Design the side of a toy tank engine: it must show the cab's side and, ahead of it, the lower water tank. One goes on the left and one on the right, 1,000 a year in all. Datum: the lower front corner of the cab block's side face.

- Cab block: a flat face 31.5 mm long and 32.5 mm high, for glue.
- Deck: level with the datum, reaching 6.5 mm outward from that face.
- Roof: rests 32.5 mm up, on the block and on this part.
- Boiler: 28 mm across, ahead of the cab, its surface 0.5 mm inside the plane of the cab's face. No contact is needed.
- Children hold the toy here, so the rear corner must be kind to the hand. A tug of 90 N must not pull the part off.

Cab side and tank lie in one plane, so one L-shaped beech board makes both and there is no joint between them. It is routed from 5 mm board, which leaves 1.5 mm of deck showing outside it.

The cab portion matches the block at 31.5 x 32.5 mm. Less the rounded rear edge, that gives about 975 mm² of glue, so a straight 90 N pull averages under 0.1 MPa. The tank runs 19.5 mm forward and is 13.5 mm high, low enough to leave the boiler in view. The inside corner between them has a 1.2 mm radius, because a round cutter makes it.

The rear upright edge is rounded to 1.5 mm on both faces, though only the outer one meets the hand. That makes the board symmetrical through its thickness, so the same part fits left or right.

The part in OpenSCAD (millimetres):

```openscad
// Side. The rear edge is rounded on both faces, so that one board serves either side.

$fn = 96;

CAB_L = 31.5;
CAB_H = 32.5;
SIDE_T = 5;
SIDE_EDGE_R = 1.5;
TANK_L = 19.5;
TANK_H = 13.5;
TANK_CORNER_R = 1.2;  // the cutter's radius between tank and cab

eps = 0.01;

// Cab side and water tank in one board, lying flat.
module side_board() {
    linear_extrude(SIDE_T)
        offset(r = -TANK_CORNER_R) offset(delta = TANK_CORNER_R)
            polygon([
                [-TANK_L, 0],
                [CAB_L, 0],
                [CAB_L, CAB_H],
                [0, CAB_H],
                [0, TANK_H],
                [-TANK_L, TANK_H]
            ]);
}

// What the rounding takes off an edge along Y, seen from the centre of its arc.
module edge_cutter() {
    rotate([90, 0, 0])
        linear_extrude(CAB_H + 2 * eps)
            difference() {
                square(SIDE_EDGE_R + eps);
                circle(r = SIDE_EDGE_R);
            }
}

module side() {
    difference() {
        side_board();
        translate([CAB_L - SIDE_EDGE_R, CAB_H + eps, SIDE_T - SIDE_EDGE_R])
            edge_cutter();
        translate([CAB_L - SIDE_EDGE_R, CAB_H + eps, SIDE_EDGE_R])
            mirror([0, 0, 1]) edge_cutter();
    }
}

side();
```
